Design the body of a poppet throttle for a test rocket. One handles alcohol, one liquid oxygen at −183 °C, both at 25 bar, with relief at 32. Two a year.

Datum is the lower face, on the axis; it bears on a mounting collar 26 mm thick. Through that collar, which its shoulder clamps, a stainless bonnet screws in from below: M24 × 1.5 to 11 mm, then a lip seal, 19 × 22 × 3 mm, at 19 to 22 mm, then a 19 mm tip. The tip has 8 mm side windows at 33.5 mm, whose direction depends on where the thread stops. It holds a PTFE seat, 19 mm across, between 43 and 45 mm. The cone then lands on the edge of your 9 mm outlet bore, with 400 N.

Liquid enters from the side and leaves at the top, through elbows with M18 × 1.5 studs 9 mm long. Two more side fittings have M10 × 1 studs, 8 mm long.

Flat sides make good seats for three side fittings, so I start from 45 mm square bar, 66 mm long. Thread, seal bore, seat pocket and outlet must share one axis; they are bored from both ends in soft jaws.

The bonnet's windows can stop at any angle. A ring gallery, 25 mm in diameter and 15 mm wide, surrounds them, so liquid reaches every window. It leaves 10 mm of wall, enough thread for the 9 mm inlet stud and the two 8 mm ones.

At 45 mm the bore steps from 19 to 9 mm. That shoulder backs the PTFE seat, and its edge is the metal stop for the cone. The outlet above has 12 mm of M18 × 1.5 thread.

Aluminium 6061 stays tough at −183 °C. It shrinks more than the stainless bonnet, so the body closes on the seal in the cold.

The part in CadQuery (millimetres):

```python
"""Valve body. Liquid enters at the side and leaves at the top. Its pressure would open the poppet with 100 N; its motor drive shuts it with 400 N."""

import cadquery as cq

LINE_PITCH = 1.5
FEED_PORT = 18
COLLAR_T = 26
BONNET_SHOULDER = 136
BONNET_THREAD_D = 24
BONNET_LAND = 181
BONNET_TIP_D = 19
VALVE_AT = BONNET_SHOULDER + COLLAR_T
VALVE_SIDE, VALVE_L, VALVE_INLET_AT = 45, 66, 195.5
CAGE_GALLERY_D, CAGE_GALLERY_W = 25, 15  # feeds the windows in the bonnet's tip, wherever its thread leaves them
TAP_PORT = 10
SEAL_H = 1.5
SEAL_W = 3
SEAT_AT = 205
SEAT_T = 2
SEAT_BORE = 9


def core_of(d, pitch):
    return round(d - pitch + 0.01, 1)


BONNET_GLAND_R = BONNET_TIP_D / 2 + SEAL_H
VALVE_SOCKET, VALVE_CORE, VALVE_GLAND, VALVE_FLOOR, OUTLET_THREAD = 13, 16, BONNET_LAND + SEAL_W + 0.3 - VALVE_AT, SEAT_AT + SEAT_T - VALVE_AT, 12

core, outlet = core_of(BONNET_THREAD_D, LINE_PITCH) / 2, core_of(FEED_PORT, LINE_PITCH) / 2
inlet_z = VALVE_INLET_AT - VALVE_AT

bore = (
    cq.Workplane("XZ")
    .polyline([(0, 0), (BONNET_THREAD_D / 2, 0), (BONNET_THREAD_D / 2, VALVE_SOCKET), (core, VALVE_SOCKET), (core, VALVE_CORE), (BONNET_GLAND_R, VALVE_CORE + 1),
               (BONNET_GLAND_R, VALVE_GLAND), (BONNET_TIP_D / 2, VALVE_GLAND),
               (BONNET_TIP_D / 2, VALVE_FLOOR), (SEAT_BORE / 2, VALVE_FLOOR), (SEAT_BORE / 2, VALVE_L - OUTLET_THREAD - 3), (outlet, VALVE_L - OUTLET_THREAD - 3),
               (outlet, VALVE_L - OUTLET_THREAD), (FEED_PORT / 2, VALVE_L - OUTLET_THREAD), (FEED_PORT / 2, VALVE_L), (0, VALVE_L)])
    .close()
    .revolve(360, (0, 0), (0, 1))
)
gallery = cq.Workplane("XY", origin=(0, 0, inlet_z)).cylinder(CAGE_GALLERY_W, CAGE_GALLERY_D / 2)
inlet = cq.Workplane("XZ", origin=(0, -VALVE_SIDE / 2, inlet_z)).circle(FEED_PORT / 2).extrude(-(VALVE_SIDE / 2 - 2))
taps = cq.Workplane("YZ", origin=(0, 0, inlet_z)).circle(TAP_PORT / 2).extrude(VALVE_SIDE / 2, both=True)

body = (
    cq.Workplane("XY")
    .box(VALVE_SIDE, VALVE_SIDE, VALVE_L, centered=(True, True, False))
    .edges("|Z")
    .fillet(5)
    .cut(bore)
    .cut(gallery)
    .cut(inlet)
    .cut(taps)
)

result = body
```
